Inside a robot's forearm a slim splined shaft links a motor to the wrist. Each of its ends is joined to a plain keyed shaft by one of these parts.

Datum: the face where the keyed shaft enters.

- Keyed shaft: 19 mm, reaching 38 mm in, with a 6 × 6 mm key at least 22 mm long.
- Splined shaft, from the other side: module 0.5, 30 teeth, 16 mm over the teeth, 18 mm long. Its tip comes to 40 mm at the nearest.
- At one end of the slim shaft the spline must be held fast; at the other it must slide by 3 mm. The same part serves both.
- Around it: a turning bore of 39 mm.
- Torque: 19.4 N m at peak, reversing, at 2,550 rpm.
- 300 a year.

A plain sleeve of 34 mm turns in the 39 mm bore with 2.5 mm all round. It is 67 mm long: 39 mm bored to 19 mm for the keyed shaft, then 28 mm of spline with a small cone at its mouth.

The keyway can only be broached right through, so it takes about four of the thirty spline teeth. The rest carry 19.4 / 0.0075 = 2,590 N at about 6 MPa, so the loss does not matter. The key sees about 51 MPa. C45, turned and broached, needs no hardening for that. Over the keyway 4.7 mm of wall remain.

Two M6 threads stand across from the key, one over each shaft. Set screws in them stay below the surface. Where the spline must slide, its thread is left empty, so one part serves both ends.

CAD program (FreeCAD, mm):

```python
"""J6 coupling."""

import math
import FreeCAD as App
import Part
from FreeCAD import Vector

LEAD_IN = 0.5


def polar(radius, angle):
    return radius * math.cos(math.radians(angle)), radius * math.sin(math.radians(angle))


KEY_WIDTH, KEY_IN_HUB = 6, 2.8
SET_SCREW = (6, 6)  # ISO 4026
BACKLASH = 0.06  # taken off each tooth
PRESSURE_ANGLE = 20


def half_tooth(module, teeth, radius):
    """Half the angle that an involute tooth covers at a radius, in degrees."""
    pitch, pressure = module * teeth / 2, math.radians(PRESSURE_ANGLE)
    roll = math.acos(min(1, pitch * math.cos(pressure) / radius))
    return math.degrees((math.pi * module - 2 * BACKLASH) / 4 / pitch + math.tan(pressure) - pressure - math.tan(roll) + roll)


def section(module, teeth, bore):
    """The corners of its broach."""
    pitch = module * teeth / 2
    flank = [(r, half_tooth(module, teeth, r) + math.degrees(BACKLASH / 2 / pitch)) for r in (bore / 2 - 0.2, pitch, pitch + 1.25 * module)]
    return [polar(r, 360 * k / teeth + side * angle) for k in range(teeth) for side in (-1, 1) for r, angle in flank[::-side]]


HUB_D, LENGTH = 34, 67
SHAFT_D, SHAFT_END = 19, 39
MODULE, TEETH, BORE = 0.5, 30, 14.2
SPLINE_MOUTH = (1, 1)

# The turned shape: corners (radius, z), each proud corner broken
outside = [
    (HUB_D / 2 - LEAD_IN, 0),
    (HUB_D / 2, LEAD_IN),
    (HUB_D / 2, LENGTH - LEAD_IN),
    (HUB_D / 2 - LEAD_IN, LENGTH),
]
inside = [
    (SHAFT_D / 2 + LEAD_IN, 0),
    (SHAFT_D / 2, LEAD_IN),
    (SHAFT_D / 2, SHAFT_END),
    (BORE / 2 + LEAD_IN, SHAFT_END),
    (BORE / 2, SHAFT_END + LEAD_IN),
    (BORE / 2, LENGTH - SPLINE_MOUTH[1]),
    (BORE / 2 + SPLINE_MOUTH[0], LENGTH),
]
points = [Vector(r, 0, z) for r, z in outside + inside[::-1]]
profile = Part.Face(Part.makePolygon(points + points[:1]))
piece = profile.revolve(Vector(0, 0, 0), Vector(0, 0, 1), 360)

# Threads for set screws in a hub, across from its key
depth = (HUB_D - BORE) / 2 + 1
for z in (20, 51):
    piece = piece.cut(Part.makeCylinder(SET_SCREW[0] / 2, depth + 2 * LEAD_IN, Vector(-HUB_D / 2 - LEAD_IN, 0, z), Vector(1, 0, 0)))

# Spline
points = [Vector(x, y, -1) for x, y in section(MODULE, TEETH, BORE)]
broach = Part.Face(Part.makePolygon(points + points[:1])).extrude(Vector(0, 0, LENGTH + 2))
piece = piece.cut(broach)

# Keyway
piece = piece.cut(Part.makeBox(SHAFT_D / 2 + KEY_IN_HUB, KEY_WIDTH, LENGTH + 2, Vector(0, -KEY_WIDTH / 2, -1)))

result = piece
Part.show(result)
```
